This is the main half of a small robot's gearbox housing; 4,000 a year are needed. Measure from the output axis toward the motor, and in depth from the outer inboard face. A 5.4 mm shaft turns on the output axis, its 7.5 mm flange starting at depth 2.3. A fixed 2 mm pin stands at 11 mm, from depth 1.2; the crown gear on it starts at 4.85 and is pressed down by its mesh, 7.25 mm beyond the pin. Gears reach 17.1 mm diameter. A lid closes the box at 13.6. Two M3 screws pass through at 20.5 mm, 17.5 apart. The motor (20.1 mm round, 15.1 over flats, 6.15 mm nose) starts at 27 mm, its axis at depth 9.4. A soft strap round its back has a 4.6 mm square window in each leg, starting 30.6 mm from the output axis. The deck lies 11.75 mm beside the axis. Pushing a wheel on presses the flange inward with up to 30 N.

One moulding carries every bearing position on this side, so the gear centres don't depend on assembly. ABS holds size well and takes tapping screws. The box's walls are 1.2 mm, the neck's about 1 and the floor 1.3; the 22.5 mm width clears the deck by 0.5.

The shaft runs in a 5.6 mm hole, with an 8 mm ring inside that takes the flange's push. A boss holds the pin over 3.6 mm. A small pad under the crown's mesh stops that gear from tipping.

A neck takes 11 mm of the motor. Its seat needs draft, which would leave the motor loose, so four narrow ribs touch the flats without play. Ramped hooks on the neck catch the strap.

The lid locates on four 1.5 mm pegs and is held by two tapping screws in 1.65 mm pilot holes. The mould parts at mid-depth, from where the walls draft both ways, and a slide forms the motor's seat. There is also a tail lug with a 2.8 mm hole.

The model, in build123d:

```python
"""Gear case."""

from math import radians, tan
from build123d import *

SIDES = (-1, 1)  # left, right
ON = (Align.CENTER, Align.CENTER, Align.MIN)
UNDER = (Align.CENTER, Align.CENTER, Align.MAX)
DRAFT = 0.6
SLOPE = tan(radians(DRAFT))
LEAD_IN = 0.3
CASE_W = 22.5
CASE_T = 18.8
CASE_REAR = -11.3
CASE_FRONT = 26
CASE_MID, CASE_SEAM = CASE_T / 2, 13.6
CASE_WALL, CASE_FLOOR, CASE_REAR_R, CASE_FRONT_R, CASE_EDGE_R, CASE_INSIDE_R = 1.2, 1.3, 4.5, 1.5, 0.8, 0.3
NECK_D, NECK_T, NECK_END = 22.4, 17.4, 38
NECK_RIB_W, NECK_RIB_PITCH, NECK_RIB_RAMP = 1, 8, 2  # four ribs hold the motor's flats without play
HOOK_Y, HOOK_L, HOOK_W, HOOK_H = 30.2, 4, 4, 1.8
LUG_W, LUG_T, LUG_END, LUG_HOLE_Y, LUG_HOLE_D = 5, 2.6, -16.5, -14, 2.8
MOUNT_Y, MOUNT_PITCH, MOUNT_D, MOUNT_BOSS_D = 20.5, 17.5, 3.1, 5.4
CASE_SCREW_X = 5
CASE_SCREW_Y = 23
CASE_SCREW_BOSS_D = 4
PILOT_D, PILOT_L = 1.65, 6
PEGS, PEG_D, PEG_H, PEG_BOSS_D = [(8.6, -8.6), (8.9, 23.8)], 1.5, 2, 4
RING_D = 8
SHAFT_D = 5.4
RUN = 0.2  # running play of moulded bores
END_PLAY, CROWN_PLAY = 0.2, 0.05  # at each thrust face; under the crown gear, which its mesh presses on its boss and pad
MODULE = 0.5
PINION_TEETH = 12
WHEEL_TEETH = 32
PIN_Y = MODULE * (PINION_TEETH + WHEEL_TEETH) / 2
PIN_D = 2
PIN_Z = 1.2
PIN_BOSS_D = 4.4
PIN_PLAY = 0.1
CROWN_Z = (4.85, 6.35, 7.55, 11.1, 12.6)  # disc, tooth roots, tooth tips, pinion's end, spacer's end
CROWN_INNER_R = 7.25
CROWN_PAD_D = 2
STUB_FLANGE_Z = 2.3
MOTOR_Y = 27
MOTOR_D = 20.1
MOTOR_FLATS = 15.1
MOTOR_NOSE_D = 6.15
MOTOR_PLAY = 0.15


def both_sides(points):
    return [(side * x, y) for side in SIDES for x, y in points]


def row(count, pitch):
    return [(k - (count - 1) / 2) * pitch for k in range(count)]


MOUNTS = both_sides([(MOUNT_PITCH / 2, MOUNT_Y)])
CASE_SCREWS = both_sides([(CASE_SCREW_X, CASE_SCREW_Y)])


def two_flats(diameter, across):
    """A round with two flats square to y: the section of motor and neck."""
    with BuildSketch(mode=Mode.PRIVATE) as section:
        Circle(diameter / 2)
        Rectangle(diameter + 1, across, mode=Mode.INTERSECT)
    return section.sketch


def case_outline(z, inset=0):
    """The case's outline at height z, widest at its middle; with inset, that of the room inside."""
    inset += abs(z - CASE_MID) * SLOPE
    with BuildSketch(Plane.XY.offset(z), mode=Mode.PRIVATE) as outline:
        with Locations((0, (CASE_FRONT + CASE_REAR) / 2)):
            Rectangle(CASE_W - 2 * inset, CASE_FRONT - CASE_REAR - 2 * inset)
        fillet(outline.vertices().group_by(Axis.Y)[0], CASE_REAR_R - inset)
        fillet(outline.vertices().group_by(Axis.Y)[-1], max(CASE_FRONT_R - inset, 2 * CASE_INSIDE_R))
    return outline.sketch


def case_room(depth, wall, screw_boss_d):
    """The room for the gears, from the seam down (a negative depth) or up, less the bosses that stand in it."""
    outline = case_outline(CASE_SEAM, wall)
    with BuildPart() as room:
        extrude(outline, amount=depth, taper=DRAFT)
        fillet(room.faces().sort_by(Axis.Z)[0 if depth < 0 else -1].edges(), CASE_INSIDE_R)
        with Locations(Plane((0, 0, CASE_SEAM), (1, 0, 0), (0, 0, depth))):
            for places, diameter in ((MOUNTS, MOUNT_BOSS_D), (CASE_SCREWS, screw_boss_d), (both_sides(PEGS), PEG_BOSS_D)):
                with Locations(*[(x, y if depth > 0 else -y) for x, y in places]):
                    Cone(diameter / 2, diameter / 2 + abs(depth) * SLOPE, abs(depth), align=ON, mode=Mode.SUBTRACT)
    return room.part.solids().sort_by(SortBy.VOLUME)[-1]


def motor_pocket():
    """The seat of a 130-size motor in the neck, with the hole for its nose."""
    mouth = two_flats(MOTOR_D + MOTOR_PLAY + 2 * (NECK_END - MOTOR_Y) * SLOPE, MOTOR_FLATS + MOTOR_PLAY + 2 * (NECK_END - MOTOR_Y) * SLOPE)
    with BuildPart() as pocket:
        with BuildSketch(Plane.XZ.offset(-NECK_END)):
            with Locations((0, CASE_MID)):
                add(mouth)
        extrude(amount=NECK_END - MOTOR_Y, taper=DRAFT)
        with BuildSketch(Plane.YZ.shift_origin((0, 0, CASE_MID)), mode=Mode.PRIVATE) as ribs:
            Polygon((MOTOR_Y, MOTOR_FLATS / 2), (NECK_END - NECK_RIB_RAMP, MOTOR_FLATS / 2), (NECK_END, MOTOR_FLATS / 2 + LEAD_IN), (MOTOR_Y, MOTOR_FLATS / 2 + LEAD_IN), align=None)
            mirror(about=Plane.XZ)
        for x in row(2, NECK_RIB_PITCH):
            extrude(Pos(x, 0) * ribs.sketch, amount=NECK_RIB_W / 2, both=True, dir=(1, 0, 0), mode=Mode.SUBTRACT)
        with Locations(Plane.XZ.offset(-MOTOR_Y) * Pos(0, CASE_MID)):
            Cylinder((MOTOR_NOSE_D + MOTOR_PLAY) / 2, MOTOR_Y - CASE_FRONT + CASE_WALL + 0.4, align=ON)
    return pocket.part


outline, neck = case_outline(CASE_MID), two_flats(NECK_D, NECK_T)
room, pocket = case_room(CASE_FLOOR - CASE_SEAM, CASE_WALL, CASE_SCREW_BOSS_D), motor_pocket()
with BuildPart() as case:
    extrude(outline, amount=-CASE_MID, taper=DRAFT)
    fillet(case.faces().sort_by(Axis.Z)[0].edges(), CASE_EDGE_R)
    extrude(outline, amount=CASE_SEAM - CASE_MID, taper=DRAFT)
    with BuildSketch(Plane.XZ.offset(-NECK_END)):
        with Locations((0, CASE_MID)):
            add(neck)
    extrude(amount=NECK_END - CASE_FRONT + CASE_WALL / 2)
    with BuildSketch(Plane.YZ):  # room for the lid behind the neck
        Polygon((0, CASE_SEAM), (CASE_FRONT, CASE_SEAM), (CASE_FRONT + CASE_MID * SLOPE, CASE_SEAM + CASE_MID), (0, CASE_SEAM + CASE_MID), align=None)
    extrude(amount=CASE_W, both=True, mode=Mode.SUBTRACT)
    with BuildSketch(Plane.YZ.shift_origin((0, HOOK_Y, CASE_MID))):  # the strap rides up these hooks and drops behind them
        Polygon((0, NECK_T / 2), (HOOK_L, NECK_T / 2), (HOOK_L / 3, NECK_T / 2 + HOOK_H), (0, NECK_T / 2 + HOOK_H), align=None)
        mirror(about=Plane.XZ)
    extrude(amount=HOOK_W / 2, both=True, dir=(1, 0, 0))
    with Locations((0, LUG_END, CASE_MID)):
        Box(LUG_W, CASE_REAR - LUG_END + CASE_WALL / 2, LUG_T, align=(Align.CENTER, Align.MIN, Align.CENTER))
    add(room, mode=Mode.SUBTRACT)
    with Locations((0, 0, CASE_FLOOR)):
        Cylinder(RING_D / 2, STUB_FLANGE_Z - END_PLAY - CASE_FLOOR, align=ON)
        with Locations((0, PIN_Y)):
            Cone(PIN_BOSS_D / 2 + 0.1, PIN_BOSS_D / 2, CROWN_Z[0] - CROWN_PLAY - CASE_FLOOR, align=ON)
        with Locations((0, PIN_Y + CROWN_INNER_R)):
            Cone(CROWN_PAD_D / 2 + 0.1, CROWN_PAD_D / 2, CROWN_Z[0] - CROWN_PLAY - CASE_FLOOR, align=ON)
    add(pocket, mode=Mode.SUBTRACT)
    with Locations((0, 0, CASE_SEAM)):
        with Locations(*both_sides(PEGS)):
            Cone(PEG_D / 2, PEG_D / 2 - 0.1, PEG_H, align=ON)
        with Locations(*CASE_SCREWS):
            Cone(PILOT_D / 2 - PILOT_L * SLOPE, PILOT_D / 2, PILOT_L, align=UNDER, mode=Mode.SUBTRACT)
        with Locations(*MOUNTS):
            Cone(MOUNT_D / 2, MOUNT_D / 2 + CASE_SEAM * SLOPE, CASE_SEAM, align=UNDER, mode=Mode.SUBTRACT)
        with Locations((0, LUG_HOLE_Y)):
            Hole(LUG_HOLE_D / 2)
        with Locations((0, PIN_Y)):
            Hole((PIN_D + PIN_PLAY) / 2, CASE_SEAM - PIN_Z)
        Hole((SHAFT_D + RUN) / 2)
    for y, z, diameter in ((PIN_Y, CROWN_Z[0] - CROWN_PLAY, PIN_D + PIN_PLAY), (0, STUB_FLANGE_Z - END_PLAY, SHAFT_D + RUN)):
        with Locations((0, y, z)):
            Cone(diameter / 2, diameter / 2 + LEAD_IN, LEAD_IN, align=UNDER, mode=Mode.SUBTRACT)

result = case.part
```
